Last piece of a robot arm, between the final gear reducer and the tool. z runs outward from the reducer's output face.

- Reducer: 22 mm pilot bore; eight M4 threads, 10 deep, on a 40 mm circle, the first at 22.5°.
- Stationary housing: 92 mm across, front face at z 0. A rubber ring seals between it and this piece on an 84 mm seat, up to z 3.2.
- A 12 mm cable guard tube is glued in from the reducer side, up to z 7. No cable goes further.
- Tool face at z 50, to ISO 9409-1-50-4-M6: 63 mm face, 31.5 mm recess, four M6 and a 6 mm dowel on a 50 mm circle.
- Load: 10 kg tool, 55 Nm peak torque.
- Paint mist and wash water must not enter the arm.
- 150 a year.

Nearly every surface is round and must run true to one axis, so it is turned from 6061-T6 in two chuckings and then drilled.

The body keeps the housing's 92 mm up to z 32 and then tapers to the standard's 63 mm face. Long M4 screws pass right through from the tool side, the only side open to a key. Their heads sink 7 mm. The counterbores leave about 3 mm of wall to the M6 threads, but only 0.5 mm to the recess. A 0.5 mm chamfer on the recess, like that on the face's rim, would take all of that at the tool face and leave a sharp edge. The recess's chamfer is therefore 0.2 mm, which keeps 0.3 mm there. So that the tool still seats flat, its designer is asked for a root radius of 0.2 mm at most on the spigot, or an undercut.

Peak torque puts 55 / 0.020 / 8 = 344 N on each screw. Friction carries that: about 4 kN of preload at 0.15 gives 600 N.

Since no cable passes, the middle stays solid. The bores from both ends stop short of each other and leave about 29 mm of metal, which closes the cable way without a plug. The M4 holes open into the joint at z 0 before they reach the reducer's threads, so sealing compound goes under the screw heads as well as on the threads.

The 84 mm seat has a 20° lead-in, 1 mm long, so the rubber ring is not cut at assembly.

The model, in CadQuery:

```python
"""Tool flange."""

import math
import cadquery as cq

BARREL, GEAR_RING, TUBE, FLOOR = 92, 64, 12, 7
OUT_BOLTS, OUT_CIRCLE, OUT_BOLT = 8, 40, 4
SEAL_H = 3.2
OUTPUT_GAP = 0.5
RAMP_ANGLE = 20
SEAT_RAMP = 1
RAMP_TAPER = 2 * math.tan(math.radians(RAMP_ANGLE))  # on the diameter
FLANGE_Z, FLANGE_D, FLANGE_RECESS, FLANGE_CIRCLE = 50, 63, 31.5, 50  # ISO 9409-1-50-4-M6
FLANGE_SINK = 7  # the heads of its own screws
RECESS_LEAD = 0.2  # the recess's chamfer; 0.5 would reach the counterbores
FLANGE_DRILL, FLANGE_WEB = TUBE - 1, (9, 42)  # no cable passes the flange, so a web between its two bores shuts the arm
PITCH = {3: 0.5, 4: 0.7, 5: 0.8, 6: 1, 8: 1.25, 10: 1.5}
CLEAR = {3: 3.4, 4: 4.5, 5: 5.5, 6: 6.6, 8: 9, 10: 11}
SLIP = 0.06
LEAD = 0.5
TIGHT = 0.02


def profile(*points):
    """The half section of a round piece through (diameter, z) or (diameter, z, chamfer)."""
    plain, path = [cq.Vector(p[0] / 2, p[1]) for p in points], []
    for k, (p, here) in enumerate(zip(points, plain)):
        if len(p) > 2:
            path += [here + (other - here).normalized() * p[2] for other in (plain[k - 1], plain[(k + 1) % len(plain)])]
        else:
            path.append(here)
    return cq.Workplane("XZ").polyline([(p.x, p.y) for p in path]).close()


def output_face():
    """The side that lies on the reducer and carries the seal."""
    return [(TUBE, -3, 0.3), (TUBE + 10 - SLIP, -3, LEAD), (TUBE + 10 - SLIP, 0), (GEAR_RING - 4, 0), (GEAR_RING - 4, OUTPUT_GAP),
            (BARREL - 8 - RAMP_TAPER * SEAT_RAMP, OUTPUT_GAP), (BARREL - 8, OUTPUT_GAP + SEAT_RAMP), (BARREL - 8, SEAL_H), (BARREL, SEAL_H)]


def flange_blank():
    (low, high), point = FLANGE_WEB, FLANGE_DRILL / 2 * math.tan(math.radians(20))
    return profile(
        *output_face(),
        (BARREL, FLANGE_Z - 18, 2), (FLANGE_D, FLANGE_Z - 12), (FLANGE_D, FLANGE_Z, LEAD),
        (FLANGE_RECESS, FLANGE_Z, RECESS_LEAD), (FLANGE_RECESS, FLANGE_Z - 6), (FLANGE_DRILL, FLANGE_Z - 6),
        (FLANGE_DRILL, high), (0, high - point), (0, low + point), (FLANGE_DRILL, low),
        (FLANGE_DRILL, FLOOR), (TUBE, FLOOR),
    )


result = (
    flange_blank()
    .revolve(360, (0, 0, 0), (0, 1, 0))
    .copyWorkplane(cq.Workplane("XY", origin=(0, 0, FLANGE_Z)))
    # output bolts
    .polarArray(OUT_CIRCLE / 2, 180 / OUT_BOLTS, 360, OUT_BOLTS)
    .cboreHole(CLEAR[OUT_BOLT], 7.5, FLANGE_SINK)
    # blind threads, with the tap drill two pitches deeper
    .polarArray(FLANGE_CIRCLE / 2, 45, 360, 4)
    .hole(6, 12)
    .polarArray(FLANGE_CIRCLE / 2, 45, 360, 4)
    .hole(6 - PITCH[6], 12 + 2 * PITCH[6])
    # dowel
    .pushPoints([(0, FLANGE_CIRCLE / 2)])
    .hole(6 - TIGHT, 10)
)
```
